The forearm of a picking arm needs a backbone from elbow drive to wrist drive. Origin: elbow axis, mid-width; x forward, y up, z along the axis.

- Elbow drum: 63 diameter, z −28.5 to 24.5. Its front has M3 threads on a 55 circle, first at 65°, round a turning flange of 38. One radial M2.5 thread at −25°, z −24.4. Keep its lead port free: 4° to 36°, rear end.
- Upper arm plates turn at z ±29. Folded, a lug at z 25.5 to 29 stops the forearm: flat face 31.5 from the axis, normal at −74°.
- Wrist drive's cap: pocket 10.02 wide, 27 between its end radii, 1.5 deep, from x = 156 at y = 22; M4 holes at y 14 and 30.
- Covers screw on from both sides, M3, at x 84 and 134, y 22.

Loads: 42 N m in the vertical plane; 67 N sideways at x = 342. 20 a year.

Everything hangs on this piece, so drum seat, stop and wrist end are milled from one block of 6061. Joints between them would add play. It is tumbled and anodised.

The spine is a plate 10 mm thick and 27 mm high at the wrist, where it enters the cap's pocket and takes two M4 screws in its end. Toward the elbow it widens into a saddle 6.4 mm thick that wraps the drum from −40° to 50°. On the rear half the saddle stops at 3°, clear of the lead port.

A 4 mm ring plate takes the drum's four screws, with a 40 mm hole round the flange. It ends at z = 28.5, half a millimetre from the arm plate, and its lower edge meets the stop lug. The radial screw ties the drum's far end.

A 38 × 15 mm slot saves mass. Across it remain 12 × 10 mm, or 200 mm³: sideways, 67 N × 245 mm / 200 = 82 MPa, about a third of yield.

The model, in FreeCAD:

```python
"""Forearm spine. The forearm's backbone, with a saddle and a ring plate for the elbow drive, J3."""

import math
import FreeCAD as App
import Part
from FreeCAD import Vector

PROUD = 1
LIP = 3.5
BEARING_WIDE = 5
GEAR_FRONT = LIP + BEARING_WIDE
MOTOR_PLATE = 2
SPIGOT = 7.5
SCREW_RING = 3.4
SUNK = 0.2
RING_PLATE = 4


class LARGE:
    """The large module's sizes, with the depths that follow from them."""
    d, bearing_bore, mount_pcd, gear_long = 63, 35, 55, 13
    stack, overhang = 14, 3.5
    gear_back = GEAR_FRONT + gear_long
    stack_front = gear_back + MOTOR_PLATE + 1 + overhang
    cap_front = stack_front + stack + overhang + 1
    long = cap_front + SPIGOT
    head = bearing_bore + 3
    half = (long - PROUD + RING_PLATE) / 2  # half the width of a cross drum with its ring plate


FOREARM_OFFSET = 22
CRADLE_PLAY = 0.1
PORT_ANGLE = {"J2": -135, "J3": 20, "J5": 90}
SPINE, SPINE_HIGH, SADDLE_R, SADDLE_ANGLES = 10, 27, 38, (-40, 50)
SPINE_ROOT, SADDLE_TAIL, SADDLE_SCREW = -20, 3, PORT_ANGLE["J3"] - 45  # angles; up to SADDLE_TAIL the saddle runs the drum's whole width
FOREARM_ROWS = [(0, -31, 31.5, 23), (20, -26, 34, 23), (32, -18, 35.5, 23), (50, -6, 38, 20), (68, 6, 38, 17), (156, 6, 38, 17)]  # x, bottom, top, half width
FOREARM_SCREWS = (84, 134)
SPINE_SCREWS = 16
SPINE_TENON = 1.5
STRIP_X = 109
PITCH = {2: 0.4, 2.5: 0.45, 3: 0.5, 4: 0.7, 5: 0.8, 6: 1, 8: 1.25}
TAP_DRILL = {2: 1.6, 2.5: 2.05, 3: 2.5, 4: 3.3, 5: 4.2, 6: 5, 8: 6.8}
CLEAR = {2: 2.4, 2.5: 2.9, 3: 3.4, 4: 4.5, 5: 5.5, 6: 6.6, 8: 9}
SINK, POINT = 2.24, 0.3  # a countersunk head across, a drill's point deep, in diameters
X, Z = Vector(1, 0, 0), Vector(0, 0, 1)


def polar(r, angle):
    return r * math.cos(math.radians(angle)), r * math.sin(math.radians(angle))


def contour(*circles):
    """The face inside a line drawn anticlockwise round circles (x, y, r); r is negative at a hollow and 0 at a sharp corner."""
    runs, edges = [], []
    for (ax, ay, ar), (bx, by, br) in zip(circles, circles[1:] + circles[:1]):
        heading = math.degrees(math.atan2(by - ay, bx - ax) - math.asin((br - ar) / math.hypot(bx - ax, by - ay)))
        runs.append((heading, Vector(ax, ay, 0) + Vector(*polar(ar, heading - 90), 0), Vector(bx, by, 0) + Vector(*polar(br, heading - 90), 0)))
    for (x, y, r), (come, _, start), (go, end, onward) in zip(circles, runs[-1:] + runs[:-1], runs):
        turn = (go - come) % 360 if r > 0 else -((come - go) % 360)
        if r:
            middle = Vector(x, y, 0) + Vector(*polar(r, come + turn / 2 - 90), 0)
            edges.append(Part.Arc(start, middle, end).toShape())
        edges.append(Part.LineSegment(end, onward).toShape())
    return Part.Face(Part.Wire(edges))


def cleared(at, out, m, depth):
    """A countersunk clearance hole through the piece; out points out of its mouth."""
    r, head = CLEAR[m] / 2, SINK * m / 2
    top = at + out * 0.5
    hole = Part.makeCylinder(r, depth + 1, top, out * -1)
    return hole.fuse(Part.makeCone(head + 0.5, r, head - r + 0.5, top, out * -1))


def tapped(at, out, m, depth, through=False):
    """A tapped hole, as wide as its thread; out points out of its mouth."""
    top = at + out * 0.5
    if through:
        return Part.makeCylinder(m / 2, depth + 1, top, out * -1)
    d, deep = TAP_DRILL[m], depth + 2 * PITCH[m]
    thread = Part.makeCylinder(m / 2, depth + 0.5, top, out * -1)
    drilled = Part.makeCylinder(d / 2, deep, at, out * -1)
    point = Part.makeCone(d / 2, 0, POINT * d, at - out * deep, out * -1)
    return thread.multiFuse([drilled, point])


def saddle(z, high, last=SADDLE_ANGLES[1]):
    """The forearm's saddle in front of the elbow drum, from z up."""
    sector = Part.makeCylinder(SADDLE_R, high, Vector(0, 0, z), Z, last - SADDLE_ANGLES[0])
    return sector.rotated(Vector(0, 0, 0), Z, SADDLE_ANGLES[0])


s, end = LARGE, FOREARM_ROWS[-1][0] + SPINE_TENON
low, high = FOREARM_OFFSET - SPINE_HIGH / 2, FOREARM_OFFSET + SPINE_HIGH / 2
first, last = (polar(SADDLE_R, a) for a in SADDLE_ANGLES)

# the web, rounded where it leaves the saddle
root = polar(SADDLE_R, SPINE_ROOT)
web = contour((0, 0, 0), (*root, 0), (71, low - 15, -15), (end, low, 0), (end, high, 0), (54, high - 15, 15), (*last, 0))
web = web.extrude(Z * SPINE).translated(Z * (-SPINE / 2))
web = web.fuse(saddle(-SPINE / 2, SPINE, SADDLE_TAIL)).removeSplitter()
web = web.makeFillet(8.5, [e for e in web.Edges if (e.CenterOfMass - Vector(*root, 0)).Length < 0.01])

# its round window and its slot
window = Part.makeCylinder(8, SPINE + 2, Vector(57, 19, -SPINE / 2 - 1))
slot_r, slot_half = 15 / 2, (38 - 15) / 2
slot = contour((STRIP_X - slot_half, FOREARM_OFFSET, slot_r), (STRIP_X + slot_half, FOREARM_OFFSET, slot_r))
slot = slot.extrude(Z * (SPINE + 2)).translated(Z * (-SPINE / 2 - 1))
web = web.cut(window).cut(slot)

# the saddle, hollowed for the drum
part = web.multiFuse([saddle(0, s.half), saddle(-s.half, s.half, SADDLE_TAIL)]).removeSplitter()
part = part.cut(Part.makeCylinder(s.d / 2 + CRADLE_PLAY, 2 * s.half, Vector(0, 0, -s.half)))

# the ring plate
plate_z = s.half - RING_PLATE
plate = contour((0, 0, s.d / 2), (*first, 0), (*last, 0)).extrude(Z * RING_PLATE).translated(Z * plate_z)
plate = plate.fuse(saddle(plate_z, RING_PLATE)).removeSplitter()
plate = plate.cut(Part.makeCylinder(s.head / 2 + 1, RING_PLATE + 2, Vector(0, 0, plate_z - 1)))
part = part.fuse(plate).removeSplitter()

# the screw holes
holes = [cleared(Vector(*polar(s.mount_pcd / 2, 45 + PORT_ANGLE["J3"] + 90 * k), s.half), Z, 3, RING_PLATE) for k in range(4)]
holes.append(cleared(Vector(*polar(SADDLE_R - SUNK, SADDLE_SCREW), SPIGOT - SCREW_RING - s.half), Vector(*polar(1, SADDLE_SCREW), 0), 2.5, SADDLE_R - s.d / 2))
holes += [tapped(Vector(x, FOREARM_OFFSET, SPINE / 2), Z, 3, SPINE, through=True) for x in FOREARM_SCREWS]
holes += [tapped(Vector(end, FOREARM_OFFSET + k * SPINE_SCREWS / 2, 0), X, 4, 10) for k in (-1, 1)]
for hole in holes:
    part = part.cut(hole)

result = part
Part.show(result)
```
